A squeegee sucks water up between two rubber blades. At each end the space between them is open, and air would rush in there instead of along the floor.
- Close that space at each end, 250 to 256 mm from the squeegee's middle.
- The gap between the blades narrows there from 17.3 to 15.1 mm.
- The plastic bar's ceiling is 52 mm above the blades' free edges.
- The blades hang on a plastic channel inside the bar. It ends 248 mm from the squeegee's middle, and its walls reach down to 20 mm above the blades' free edges.
- In work the blades fold, and everything else comes 2 mm nearer the floor.
- Suction is up to 16 kPa.
- The blades must still flex and be replaceable; the seal stays in the bar.
- Dirty water and detergent. 2,000 a year.

The gap is tapered and its walls move, so a soft block that is too wide for it seals better than a fitted part. Closed-cell foam does not soak up dirty water. It is die-cut from 6 mm sheet, with no tool but a cutting form.

The block is 21 mm wide. Between the blades it is squeezed by 3.7 to 5.9 mm, or 18 to 28 %, which keeps it against both as they flex.

It is 50 mm high and hangs from the bar's ceiling, fixed with contact cement, so it stays when the blades are changed. Its lower edge lies 2 mm above the free edges of the blades. When they fold in work it just comes down to the floor, without holding the blades off it.

Full suction pushes it inward with about 17 × 50 mm × 16 kPa = 14 N. Foam squeezed so far presses with about 40 kPa, or 50 × 6 mm × 40 kPa = 12 N on each blade. Wet with detergent, at a friction of 0.3, that gives about 7 N of grip. But the gap widens inward by 2.2 mm, so the squeeze also pushes the block inward, with 2.2 × 50 mm × 40 kPa = 4.4 N. Under 3 N of hold is left, and the cement holds only the top edge. The block then bows against the end of the channel, which backs it down to 20 mm above the blades' free edges. On the 18 mm below that, suction pushes with 5 N and the squeeze holds about 1 N. Foam so soft cannot carry the rest, so at full suction the lower end is drawn in and lets air past.

The channel must therefore back the block further down. Give it a wall across each end that reaches down to 10 mm above the blades' free edges, and is only 10 mm wide below the channel's side walls, so that the blades can fold. Cut the block from 10 mm sheet with the same form, and set it 249 to 259 mm from the middle. Thicker foam alone is not enough, as its squeeze holds under 2 N on the lowest 18 mm. With the wall, only 8 mm hang free. Suction pushes on them with 2 N, and the foam should bow in there by about 1 mm, which keeps the gap shut. Try it wet at full suction before the foam is ordered. The corners have a 1 mm radius.

The part in FreeCAD (millimetres):

```python
"""End seal. It shuts the room between the blades, so that the air comes in along the floor.

It is drawn lying down: x runs across the gap, y = 0 is the edge on the bar's ceiling, and z runs outward along the squeegee."""

import FreeCAD as App
import Part
from FreeCAD import Vector

WALL = 3
BAR_Z = (15, 55)

CHANNEL_TOP = BAR_Z[1] - WALL
FOAM_T = 6

seal = Part.makeBox(21, CHANNEL_TOP - 2, FOAM_T, Vector(-10.5, 2 - CHANNEL_TOP, 0))
upright = [e for e in seal.Edges if e.BoundBox.ZLength > FOAM_T / 2]

result = seal.makeFillet(1, upright)
Part.show(result)
```
